A small aluminium connector box on a moving carriage is open at the back, where its lead loops are tied, and needs a removable closure that keeps fingers and dirt out. The box's rear face is 29.5 mm wide and 31.5 mm high, its opening is 16 mm high and runs from one side edge to 5.5 mm short of the other, and M2.5 threads 4.7 mm deep lie at (12, 8.7) and (−11, −11.5) mm from the face's middle, x pointing away from the open side. Everything, screw heads included, must stay within 7 mm behind that face, where the carriage ends; the load is only handling, the air is clean-room air, and the yearly need is 400.

Nothing loads this cover, so a flat plate will do. I mill it from 6061 flat and clear anodise it to match the box's surface, which sheds little.

The thickness follows from a stock screw. With 4 mm of plate, an M2.5 × 8 puts 4 mm into the 4.7 mm thread. A 3 mm plate would let it reach 5 mm, past the full thread. The heads stand 2.5 mm proud, so the total is 6.5 mm and stays inside the carriage's length without counterbores.

The outline is the box's own, 29.5 × 31.5 mm, with 0.3 mm chamfers on the edges of both faces. Two 2.9 mm clearance holes in opposite corners hold it flat.

CAD program (OpenSCAD, mm):

```openscad
// Box cover.

$fn = 96;

CLEAR = 2.9;  // clearance hole for a 2.5 mm screw
EDGE = 0.3;
BOX_W = 29.5;
BOX_H = 31.5;
COVER_T = 4;
COVER_HOLES = [[12, 8.7], [-11, -11.5]];
eps = 0.01;

// Plate with the edges of both large faces chamfered
module plate() {
    translate([0, COVER_T / 2, 0])
        hull() {
            cube([BOX_W, COVER_T - 2 * EDGE, BOX_H], center = true);
            cube([BOX_W - 2 * EDGE, COVER_T, BOX_H - 2 * EDGE], center = true);
        }
}

module cover() {
    difference() {
        plate();
        for (p = COVER_HOLES)
            translate([p[0], -eps, p[1]])
                rotate([-90, 0, 0])
                    cylinder(d = CLEAR, h = COVER_T + 2 * eps);
    }
}

cover();
```
